Each pump of a paint sprayer is driven by one of these, at 140 rpm with 7.2 kN along the pump's axis on the crankpin, reversing every half turn. Measure from the front face of the gearbox boss, where a 1.8 mm thrust washer lies, chamfered 1.4 mm at its 30.3 mm bore. Behind that face are a needle bearing for a 30 mm journal from 1.5 to 21.5 mm, a gear with a 28 mm bore from 24 to 48 mm with an 8 × 7 × 20 mm key, and a needle bearing for 25 mm from 73 to 89 mm. In front, the connecting rod is 20 mm wide, centred 30 mm out, with needles for a 25 mm pin; the pump's stroke is 50 mm. It should run 2,000 hours, and we build 1,200 a year.

Needles run straight on the steel, so journals and pin must be hard and ground. The load also reverses, which calls for a tough core. I forge it from 16MnCr5, turn the shank and mill the pin, then case harden and grind.

A 50 mm stroke needs a 25 mm throw. The pin is overhung so that the rod slips on from the front. The pin's load acts 41.5 mm ahead of the front bearing's middle: 7.2 kN × 41.5 mm = 299 N m, or 113 MPa in the 30 mm journal before the rod's side force and the gear's force are added. At the pin's root the lever is 11 mm, giving 52 MPa.

The web is 15 mm thick and 42 mm wide. Roots are rounded, 1.5 mm at the journal, where the washer's chamfer clears it, and 1 mm at the pin and its collar. That 2 mm collar keeps the rod off the web. The keyseat ends 2 mm inside the gear seat at each end, so it cuts neither journal.

The part in CadQuery (millimetres):

```python
"""Crankshaft. Z points forward from its rear end, which lies 89 mm behind the front face of the gearbox boss.

The S_ stations are counted forward from the engine's face; the boss's front face is at 266.
"""

import cadquery as cq

PRESS = 0.04
S_JOURNAL = 177
S_GEAR = 218
S_WEB = 268
GEAR_FACE = 24
THROW = 25
ROD_NEEDLES = (25, 32, 20)
FRONT_NEEDLES = (30, 40, 20)
REAR_NEEDLES = (25, 32, 16)
GEAR_SEAT = 28
GEAR_KEY = (8, 7, 20, 4)
WEB_L = 15
PIN_SHOULDER = 2
PIN_L = 24
WEB_FILLET = 1.5
PIN_FILLET = 1


def turned(*profile):
    """Revolves a profile of (diameter, z) points."""
    points = [(d / 2, z) for d, z in profile]
    return cq.Workplane("XZ").polyline(points).close().revolve(360, (0, 0, 0), (0, 1, 0))


GEAR_KEY_Z = S_GEAR + GEAR_FACE / 2 - S_JOURNAL
WEB_START, WEB_W, PIN_COLLAR = S_WEB - S_JOURNAL, 42, 30


def crank_shank():
    seat, shoulder = S_GEAR - S_JOURNAL, S_GEAR + GEAR_FACE - S_JOURNAL
    rear, front = REAR_NEEDLES[0], FRONT_NEEDLES[0]
    return turned(
        (0, 0), (23, 0), (rear, 1), (rear, seat - 1), (26.5, seat - 1),
        (GEAR_SEAT + PRESS, seat), (GEAR_SEAT + PRESS, shoulder), (front, shoulder),
        (front, WEB_START), (0, WEB_START),
    )


face = WEB_START + WEB_L
web = (
    cq.Workplane("XY", origin=(THROW / 2, 0, WEB_START))
    .slot2D(THROW + WEB_W, WEB_W)
    .extrude(WEB_L)
)
pin = (
    cq.Workplane("XY", origin=(THROW, 0, face))
    .circle(PIN_COLLAR / 2)
    .extrude(PIN_SHOULDER)
    .union(cq.Workplane("XY", origin=(THROW, 0, face)).circle(ROD_NEEDLES[0] / 2).extrude(PIN_L))
)
shaft = crank_shank().union(web).union(pin).faces(">Z").edges().chamfer(1)

for z, d, r in (
    (WEB_START, FRONT_NEEDLES[0], WEB_FILLET),
    (face, PIN_COLLAR, PIN_FILLET),
    (face + PIN_SHOULDER, ROD_NEEDLES[0], PIN_FILLET),
):
    shaft = (
        shaft.edges("%CIRCLE")
        .filter(lambda e: abs(e.Center().z - z) < 0.1 and abs(e.radius() - d / 2) < 0.01)
        .fillet(r)
    )

# The floor of the keyseat is on +X, with its length along the shaft.
keyseat = (
    cq.Workplane("YZ", origin=(GEAR_SEAT / 2 - GEAR_KEY[3], 0, GEAR_KEY_Z))
    .slot2D(GEAR_KEY[2], GEAR_KEY[0], 90)
    .extrude(5)
)

result = shaft.cut(keyseat)
```
